Above the hub of a multirotor, this platform carries a strapped-on battery or electronics, and a satellite aerial at its centre. It rests on six posts with M3 threads at (±41, ±20) and (±70, 0) mm from that centre, and the aerial needs M3 holes on a 14 mm square with a way for a 4 mm cable. A load of 1.2 kg pulls with up to 33 N at full power; screws in the plate 30 mm below, at (±21, ±36.4) mm, must stay within reach of a straight key from above, and 3,000 decks are needed a year.

A flat plate on six posts needs no forming, so I rout it from 1.6 mm phenolic laminate. With 33 N midway between the posts at x = ±41, the moment is 33 x 82 / 4 = 677 N mm. Slots and cable hole leave about 45 mm of width at the centre, which gives 35 MPa.

The deck is 156 x 66 mm at its widest, but between x = ±54 its edges draw in to y = ±28.5. That leaves nearly 8 mm between the edge and the axis of each screw below, enough for a key.

Batteries differ in length and direction, so there are ten strap slots: two along x, four across it and four short ones near the corners. The posts and aerial get 3.2 mm holes, and the cable a 5 mm hole in the middle.

CAD program (CadQuery, mm):

```python
"""Deck."""

import cadquery as cq

SHEET = 1.6
POST_X = 70
STANDOFF_AT = (41, 20)
M3_CLEAR = 3.2
CORNER_R = 1.3
DECK_RIM = [(74.5, 8), (78, 12), (78, 27), (72, 33), (58, 33), (54, 28.5)]
DECK_CROSS_SLOT_X, DECK_STRAP_AT, DECK_STRAP = (27, 60), (63, 21), (14, 3.5)  # for battery straps
DECK_AERIAL_PITCH, DECK_WIRE_D = 14, 5  # foot of the satellite aerial's mast
STRAP_SLOT = [(15, 0.8), (12.5, 3.2), (8.5, 3.2), (7, 1.6)]
STRAP_Y = 19
QUARTERS = ((1, 1), (-1, 1), (-1, -1), (1, -1))


def about_x(half):
    return half + [(x, -y) for x, y in reversed(half)]


def about_y(half):
    return half + [(-x, y) for x, y in reversed(half)]


def about_both(quarter):
    return about_x(about_y(quarter))


def four(*points):
    return [(sx * x, sy * y) for x, y in points for sx, sy in QUARTERS]


def plate(points, radius):
    """A polygon with rounded corners, one sheet thick."""
    return cq.Workplane("XY").polyline(points).close().extrude(SHEET).edges("|Z").fillet(radius)


strap = plate(about_both(STRAP_SLOT), CORNER_R)
cross_strap = strap.rotate((0, 0, 0), (0, 0, 1), 90)

deck = plate(about_both(DECK_RIM), CORNER_R)
for y in (STRAP_Y, -STRAP_Y):
    deck = deck.cut(strap.translate((0, y, 0)))
for x in DECK_CROSS_SLOT_X:
    for s in (-1, 1):
        deck = deck.cut(cross_strap.translate((s * x, 0, 0)))

result = (
    cq.Workplane("XY")
    .add(deck.val())
    .pushPoints(four(DECK_STRAP_AT))
    .slot2D(*DECK_STRAP)
    .cutThruAll()
    .pushPoints([(0, 0)])
    .circle(DECK_WIRE_D / 2)
    .cutThruAll()
    .pushPoints(four(STANDOFF_AT) + [(POST_X, 0), (-POST_X, 0)])
    .circle(M3_CLEAR / 2)
    .cutThruAll()
    .rarray(DECK_AERIAL_PITCH, DECK_AERIAL_PITCH, 2, 2)
    .circle(M3_CLEAR / 2)
    .cutThruAll()
)
```
